This shutter shades a sputter source until its plasma is steady, then swings 50° to the left. Sizes in mm from its pivot: x right, y up, z toward the door; z 0 is the front of its hub.

- Hub: stainless, 12 across, bore 6, to be welded on behind.
- Source opening: 52 across, on a line leaning 25° left, 85.3 out from the pivot and 1.4 left of that line; its middle is at z 68. The target behind it is 54 across.
- Roof liner: radius 114.4 about (11.5, −28). Nothing may touch it during the swing.
- Shut, it rests on a 4 mm pin at (11.5, 21). A driven 4 mm pin waits at (11.5, 67) and pushes it open.
- A return spring hooks on an M3 screw at (−9.5, 27).
- High vacuum, argon plasma, regular scrubbing. 300 a year.

Scrubbing and plasma call for 304. One 0.91 mm sheet, laser cut and bent once, makes both a fan-shaped arm and the blade, which is folded forward under the source.

The blade's outer face is 76 mm from the pivot, 9 mm short of the opening. It is 62 mm wide, which covers the target with at least 2.6 mm over on each side. Its corners swing 82 mm from the pivot and come no further than 112.4 from the liner's centre, so 2 mm stay free. Reaching forward to z 102, it passes the target's edge by 7 mm. The free corners are rounded at 20 mm.

The arm's inner edge lies on the rest pin when shut. It leans 4° from upright, away from the waiting pin, which then meets it with a clean push. A 6.2 mm hole clears the pivot and a 3.2 mm one takes the spring's screw. Two further small holes are slit to the edge.

CAD program (OpenSCAD, mm):

```openscad
// Left shutter.

$fn = 96;
eps = 0.01;

SIDES = [-1, 1];  // left, right

function polar(r, angle) = [r * cos(angle), r * sin(angle)];

SOURCE_A = 25;
PIVOT_X = 11.5;
SHUTTER_T = 0.91;
POST_UP = 21;
SPRING_PIN = [21, 27];
SPRING_POST = 4;
SHUTTER_VEE = 4;
SHUTTER_SLIT = 1;
SHUTTER_HOLES = [for (s = SIDES) polar(13, 90 - SOURCE_A + s * 52)];
PIVOT_D = 6;
SHUTTER_HEEL = [[-9, -5], [-4, -9], [8, -8]];
SHUTTER_EDGE = [-18, 50];
SHUTTER_HOLE = 3.2;
BLADE_CORNER = 20;
BLADE_R = 76;
BLADE_W = 62;
BLADE_L = 102;

function arc(centre, r, a, b, n = 24) =
    [for (i = [0 : n]) centre + polar(r, a + (b - a) * i / n)];

// The section of a flange of inside radius t; the origin is its outer corner, as if this were sharp.
module fold(height, t) {
    centre = [-2 * t, 2 * t];
    polygon(concat(
        [[-2 * t - eps, 0]],
        arc(centre, 2 * t, -90, 0),
        [[0, height], [-t, height]],
        arc(centre, t, 0, -90),
        [[-2 * t - eps, t]]
    ));
}

// The blade's broad face, seen from the source, with its free corners (toward the door) rounded.
module blade_face() {
    hull() {
        translate([-BLADE_W / 2, -eps])
            square([BLADE_W, BLADE_L / 2]);
        for (s = SIDES)
            translate([s * (BLADE_W / 2 - BLADE_CORNER), BLADE_L - BLADE_CORNER])
                circle(r = BLADE_CORNER);
    }
}

module blade() {
    rotate(90 - SOURCE_A)
        translate([BLADE_R, 0, 0])
            intersection() {
                rotate([90, 0, 0])
                    linear_extrude(height = BLADE_W + 2, center = true)
                        fold(BLADE_L + eps, SHUTTER_T);
                translate([-4 * SHUTTER_T, 0, 0])
                    rotate([90, 0, 90])
                        linear_extrude(height = 5 * SHUTTER_T)
                            blade_face();
            }
}

module arm() {
    out = polar(1, 90 - SOURCE_A);
    across = polar(1, -SOURCE_A);
    root = out * (BLADE_R - 2 * SHUTTER_T);
    rise = polar(1, 90 - SHUTTER_VEE);
    rest = [-PIVOT_X, POST_UP] + polar(SPRING_POST / 2, -SHUTTER_VEE);  // where its edge lies on the stop pin
    low = rest + rise * SHUTTER_EDGE[0];
    high = rest + rise * SHUTTER_EDGE[1];

    linear_extrude(height = SHUTTER_T)
        difference() {
            polygon(concat(
                [low],
                SHUTTER_HEEL,
                [root + across * BLADE_W / 2, root - across * BLADE_W / 2, high]
            ));
            circle(d = PIVOT_D + 0.2);
            for (p = concat([[SPRING_PIN[0] - PIVOT_X, SPRING_PIN[1]]], SHUTTER_HOLES))
                translate(p)
                    circle(d = SHUTTER_HOLE);
            for (i = [0, 1])  // each of the two holes is slit to the edge
                translate(SHUTTER_HOLES[i])
                    rotate(90 - SOURCE_A + SIDES[i] * 112)
                        translate([0, -SHUTTER_SLIT / 2])
                            square([12, SHUTTER_SLIT]);
        }
}

// A fan-shaped arm along the rear wall, with the blade folded forward under the source.
module right_shutter() {
    union() {
        arm();
        blade();
    }
}

mirror([1, 0, 0])
    right_shutter();
```
